We need a bracket to hang a magnetic tape sensor under the floor plate of an indoor robot. Take as datum the plate's underside, in line with the sensor's back face. The sensor is 150 wide, 24 deep and 20 high, and weighs 130 g. It has two M4 threads in its back, 45 mm either side of its middle and 34 mm below the plate, and a 4 mm lead leaves between them. The plate has two M4 threads, 40 mm either side of the middle and 16 mm behind the sensor's back. The floor lies 70 mm below the plate. The sensor must move at least 3 mm up and down for setting, and nothing near it may disturb the tape's field. The floor is mopped daily. Two per robot, 300 a year.

The field rules out steel, so I use 2 mm aluminium 5052, which also bends well and stands damp. One bend makes an angle: a 26 mm foot under the plate and a 46 mm leg behind the sensor. Laser and brake need no tool of their own for that.

The leg has two upright slots, 12 x 4.5 mm, at the sensor's threads. An M4 screw can travel 4 mm either way in them. A 10 mm hole between the slots passes the 4 mm lead and gives it 3 mm either way, so the sensor's face sits anywhere from 23 to 29 mm above the floor. The leg runs 6 mm past the slots' lower ends to keep a sound edge there, which leaves it 24 mm above the floor.

The foot has plain 4.5 mm holes, since the height is set at the slots. At 120 mm the bracket is wide enough for both pairs of screws. It is tumbled to take the edges off and left bare.

The part in CadQuery (millimetres):

```python
"""Guide bracket. Aluminium, which leaves the tape's field alone.
Drawn upside down: z runs down from the plate's underside, and y back from the sensor's back face."""

import cadquery as cq


CHASSIS_Z = 70
SHEET_T, SHEET_R = 2, 2  # brackets and their inside radius
GUIDE_Z = 36
GUIDE_SCREW_X = 45
GUIDE_BRACKET_W, GUIDE_FLANGE, GUIDE_LEG, GUIDE_FIX, GUIDE_SLOT, GUIDE_WAY = 120, 26, 46, (40, 16), 12, 10


def angle_bracket(width, foot, height):
    """A bent angle: its foot runs to +y, its leg stands on y = 0."""
    t, r = SHEET_T, SHEET_R
    return (
        cq.Workplane("YZ")
        .moveTo(foot, 0)
        .lineTo(r + t, 0)
        .tangentArcPoint((0, r + t), relative=False)
        .lineTo(0, height)
        .lineTo(t, height)
        .lineTo(t, r + t)
        .tangentArcPoint((r + t, t), relative=False)
        .lineTo(foot, t)
        .close()
        .extrude(width / 2, both=True)
    )


def guide_slots():
    """They set the sensor's height; its lead passes between them."""
    return (
        cq.Workplane("XZ", origin=(0, 0, CHASSIS_Z - GUIDE_Z))
        .circle(GUIDE_WAY / 2)
        .pushPoints([(GUIDE_SCREW_X, 0), (-GUIDE_SCREW_X, 0)])
        .slot2D(GUIDE_SLOT, 4.5, 90)
        .extrude(-SHEET_T)
    )


bracket = (
    angle_bracket(GUIDE_BRACKET_W, GUIDE_FLANGE, GUIDE_LEG)
    .copyWorkplane(cq.Workplane("XY", origin=(0, 0, SHEET_T)))
    .pushPoints([(side * GUIDE_FIX[0], GUIDE_FIX[1]) for side in (1, -1)])
    .hole(2 * 2.25)
    .cut(guide_slots())
)

result = bracket
```
